Water reaches each spray bar through this port: two a robot, one for each bar. The bar is aluminium tube, 20 × 2 mm, with a 14 mm hole in its upper side.

On top goes a push-in hose fitting with a G1/4 thread 7 mm long, which seals on the port's end face; its hexagon is 17 mm. One of the bars hangs under a sheet-metal hood whose outer surface is about 22 mm from the bar's axis, measured along the port. The port has to come up through a slot there, 20 mm wide across the narrow way, and the fitting must be reachable from above with a spanner.

Supply pressure goes up to 6 bar through hose of 8 mm bore. The bar is painted complete, and nothing may leak at the tube.

The hood sets the length. I make the port 34.5 mm long with its foot 5.5 mm from the bar's axis, so its top stands at 40 mm, some 18 mm above the hood, and the spanner works in the open. Both bars use it, so there is one part to stock.

It is turned from aluminium and welded to the tube. The lower 8 mm are a 13.85 mm neck that enters the 14 mm hole. Above it the body grows to 18 mm, which passes the 20 mm slot with 1 mm each side and leaves 2.4 mm of wall round the thread. The step lies 3.5 mm above the tube, so the weld can be laid round the neck.

The G1/4 thread is 10 mm deep for the fitting's 7, so the fitting closes on the end face before it runs out of thread. Below it an 8 mm bore matches the hose.

The model, in FreeCAD:

```python
"""Bar inlet. Its foot lies on z = 0, 5.5 mm from the bar's axis, and z runs up to the end face under the fitting."""

import FreeCAD as App
import Part
from FreeCAD import Vector

G18, G14, G38 = 9.73, 13.16, 16.66  # ISO 228 pipe threads G1/8, G1/4 and G3/8
PITCH = {3: 0.5, 4: 0.7, 5: 0.8, 6: 1, G18: 0.907, G14: 1.337, G38: 1.337}
CORE = {3: 2.5, 4: 3.3, 5: 4.2, 6: 5, G18: 8.8, G14: 11.8}  # tap drills
LEAD = 0.5  # lead-in chamfers
BOSS_D = 14
INLET_D = 18
INLET_L = 34.5
INLET_NECK = 8
HOSE_BORE = 8


def stepped(steps, start=0, lead=LEAD):
    """The half section of a shaft, from its steps (diameter, length) and cones (diameter, length, far diameter), chamfered at both ends."""
    points, z = [], start
    for d, length, *cone in steps:
        points += [(d / 2, z)] * ((d / 2, z) not in points) + [(max([d, *cone]) / 2, z + length)]
        z += length
    (first, _), (last, _) = points[0], points[-1]
    corners = [(0, start), (first - lead, start), (first, start + lead), *points[1:-1], (last, z - lead), (last - lead, z), (0, z), (0, start)]
    return Part.Face(Part.makePolygon([Vector(x, 0, y) for x, y in corners]))


def tapped(d, depth):
    """A blind tapped hole down from z = 0, drilled three pitches deeper."""
    down = Vector(0, 0, -1)
    hole = Part.makeCylinder(d / 2, depth, Vector(0, 0, 0), down)
    drill = Part.makeCylinder(CORE[d] / 2, depth + 3 * PITCH[d], Vector(0, 0, 0), down)
    return hole.fuse(drill).removeSplitter()


BAR_INLET = [(BOSS_D - 0.15, INLET_NECK), (INLET_D, INLET_L - INLET_NECK)]
INLET_TAP = 10
steps = BAR_INLET
thread = G14
depth = INLET_TAP
passage = HOSE_BORE

top = sum(length for _, length in steps)
port = stepped(steps, lead=0.3).revolve(Vector(0, 0, 0), Vector(0, 0, 1), 360)
port = port.cut(Part.makeCylinder(passage / 2, top + 2, Vector(0, 0, -1)))
port = port.cut(tapped(thread, depth).translated(Vector(0, 0, top)))

result = port.removeSplitter()
Part.show(result)
```
